The two front seats of a helicopter need a rear support under the seat pan. Ten a year. Datum: the cabin floor, below the line where backrest and pan meet; y forward.

The pan is a 3 mm aluminium sheet, 440 mm wide, with its underside 238 mm above the floor. Its own front leg stands at y 420. Two upright posts, 5 mm thick, come up behind this support at 180 mm either side of the middle; their front edges are at y 40. Pan, posts and this part become one frame.

The floor has M6 nuts at y 62, 170 mm either side, and the screws must be reachable from above with the seat in place, before its cushion is fitted. The pan has a 14 mm hole straight above each of these nuts.

A 100 kg person in a 2.5 g landing presses with 2.5 kN.

A folded sheet as wide as the pan spreads the load and needs no tooling, so I laser cut it from 3 mm 5052-H32 and make two bends. The alloy bends and welds well, which matters because pan and posts are welded to it.

The section is a C that opens forwards. Its upright wall has its back at y 40, flat against the posts. The top flange, 50 mm deep, lies under the pan; the foot, 40 mm deep, stands on the floor.

Even if this leg took the whole 2.5 kN, the wall's 440 × 3 mm would see only 2 MPa. Buckling of the sheet matters more, and the two posts behind it stiffen it.

The foot has two 6.6 mm holes for the floor screws. Straight above them the top flange has 14 mm holes, so screw and driver pass down through it.

The part in FreeCAD (millimetres):

```python
"""Seat leg."""

import FreeCAD as App
import Part
from FreeCAD import Vector

SEAT_HALF = 220
SEAT_HIGH = 238
SEAT_DEEP = 420
SEAT_SCREWS = (170, -170)
SEAT_ROWS = (SEAT_DEEP + 20, 62)
X, Z = Vector(1, 0, 0), Vector(0, 0, 1)


def rounded(piece, corners, radius):
    """The piece with its edges along x through the corners (y, z) rounded."""
    spots = [Vector(0, y, z) for y, z in corners]
    edges = [e for e in piece.Edges if any((e.CenterOfMass - spot).Length < 1e-3 for spot in spots)]
    return piece.makeFillet(radius, edges)


LEG_FOLD = ([(90, SEAT_HIGH), (40, SEAT_HIGH), (40, 0), (80, 0)], 3, 4)
fold, thickness, radius = LEG_FOLD
half = SEAT_HALF
screws = SEAT_SCREWS
y = SEAT_ROWS[1]

top, upper, lower, bottom = fold
inside = [
    (bottom[0], bottom[1] + thickness),
    (lower[0] + thickness, lower[1] + thickness),
    (upper[0] + thickness, upper[1] - thickness),
    (top[0], top[1] - thickness),
]
section = [Vector(-half, v, w) for v, w in fold + inside]
leg = Part.Face(Part.makePolygon(section + section[:1])).extrude(X * (2 * half))
leg = rounded(leg, [upper, lower], radius + thickness)
leg = rounded(leg, inside[1:3], radius)

depth = 2 * thickness + 0.2
holes = [Part.makeCylinder(6.6 / 2, depth, Vector(x, y, -thickness - 0.1), Z) for x in screws]
holes += [Part.makeCylinder(14 / 2, depth, Vector(x, y, SEAT_HIGH - thickness - 0.1), Z) for x in screws]

result = leg.cut(holes)
Part.show(result)
```
